Two round service openings on the outer side of a robot's upper arm need covers, one at the shoulder and one at the elbow. The same cover should fit both, which makes 800 a year.

Datum is the centre of the opening, on its machined face. The opening is 104 across. Round it are four M4 threads, right through the 9 mm wall, on a 117 circle at 45° to the arm. The smaller of the two faces is flat out to 147 across.

Behind the opening lie loose leads and the screws that join the arm to its drive. Fitters take the cover off to reach them. The cover carries no load beyond a knock, must close to IP40, and shows on the finished machine.

Nothing here asks for more than a flat disc. I cut it by laser from 3 mm 5052-H32 sheet: no tooling, and stiff enough over a 104 opening to take a knock.

At 128 across it overlaps the opening by 12 mm all round, which closes it without a gasket at IP40, and it stays inside the 147 face of the smaller hub. The four holes are 4.5 for M4 and keep 3.2 mm of metal to the rim. An M4 × 10 button screw then has 7 mm in the thread.

There is no spigot to centre it; the screws do that, within their play. Tumbling takes off the laser's edge before paint.

The model, in OpenSCAD:

```openscad
// Hub cover.

$fn = 96;

CLEAR_4 = 4.5;
HUB_COVER_D = 128;
HUB_COVER_PCD = 117;
SHEET = 3;
eps = 0.01;

module ring(pcd, count, start = 0) {
    for (k = [0 : count - 1])
        rotate(start + 360 * k / count)
            translate([pcd / 2, 0])
                children();
}

module holes(thickness, d) {
    translate([0, 0, -eps])
        cylinder(d = d, h = thickness + 2 * eps);
}

difference() {
    cylinder(d = HUB_COVER_D, h = SHEET, $fn = 256);
    ring(HUB_COVER_PCD, 4, 45)
        holes(SHEET, CLEAR_4);
}
```
